Each wheel of our combat robot is driven by two chain stages, and this shaft stands between them. Two a year.

It runs in two self-aligning ball bearings, 12 x 32 x 10 mm. The floors of their seats, against which the bearings' outer sides lie, are 77.4 mm apart. From the inboard floor, the chain to the wheel runs at 21 mm and the chain from the motor at 60 mm. Both sprockets are bought with 15 mm bores, hubs 22 mm long that face each other, and keyways for a key 5 mm wide.

At the motor's peak the shaft passes 20 N m. The wheel chain then pulls with about 870 N and the motor chain with 440 N. It turns at about 1,070 rpm and reverses often. The bearings go on before the shaft is fitted, and the frame is welded, so expect its seats to be a little out of line.

Both sprockets have the same bore, so the middle of the shaft is one plain 15 mm seat, 57 mm long, with a 12 mm journal of 10 mm at each end. The shoulders locate the bearings. The whole is 77 mm long, which leaves 0.4 mm of float between the seat floors, so a weld that has pulled by a few tenths doesn't load the bearings endwise.

One keyway, 5 × 40 mm and 3 mm deep, serves both sprockets, and the torque passes from one to the other through a single key.

The wheel chain pulls 16 mm from its bearing's middle, so bending stays below 12 N m. On a 15 mm section that is about 35 MPa, with 30 MPa of torsion, before the keyway's notch. C45 is ample.

The shaft is turned, and its three seats are ground in line. The journals are 0.01 mm over size, for a light press fit.

The model, in build123d:

```python
"""Countershaft, along z, which runs outward from the robot's middle: the inboard seat's floor is at z = 87."""

from build123d import *

LEAD_IN = 0.5  # chamfer on bores and shaft ends
JOURNAL_PRESS = 0.01
WHEEL_CHAIN_W, MOTOR_CHAIN_W = 108, 147
SHAFT_D = 15
SHAFT_W = (97, 154)
KEY = (5, 40, 3, 2.3)
SHAFT_BEARING = (12, 18.4, 32, 10)  # 1201, self-aligning by 2.5 degrees


def facing(at, way, x_dir=None):
    return Plane(at, x_dir=x_dir, z_dir=way).location


def polygon(points):
    return Face(Wire.make_polygon(points))


def steps(outside, inside=()):
    """The half section of a stepped piece; each step is (diameter, from z, to z)."""
    corners = lambda rows: [Vector(d / 2, 0, z) for d, z0, z1 in rows for z in (z0, z1)]
    return polygon(corners(outside) + corners(inside or [(0, outside[0][1], outside[-1][2])])[::-1])


def mouths(builder):
    """The round edges of both end faces."""
    ends = builder.edges().filter_by(GeomType.CIRCLE).group_by(Axis.Z)
    return ends[0] + ends[-1]


def turned(outside, inside=(), edge=LEAD_IN):
    with BuildPart() as piece:
        revolve(steps(outside, inside), Axis.Z)
        chamfer(mouths(piece), edge)
    return piece.part


JOURNAL, KEY_W = SHAFT_BEARING[0] + JOURNAL_PRESS, (WHEEL_CHAIN_W + MOTOR_CHAIN_W) / 2
KEY_AT = facing((SHAFT_D / 2 - KEY[2], 0, KEY_W), (1, 0, 0), (0, 0, 1))
SHAFT_SEATS = [(JOURNAL, SHAFT_W[0] - SHAFT_BEARING[3], SHAFT_W[0]), (SHAFT_D - 0.02, *SHAFT_W), (JOURNAL, SHAFT_W[1], SHAFT_W[1] + SHAFT_BEARING[3])]

with BuildPart() as shaft:
    add(turned(SHAFT_SEATS))
    with BuildSketch(Plane(KEY_AT)):
        SlotOverall(KEY[1], KEY[0])
    extrude(amount=KEY[2], mode=Mode.SUBTRACT)

result = shaft.part
```
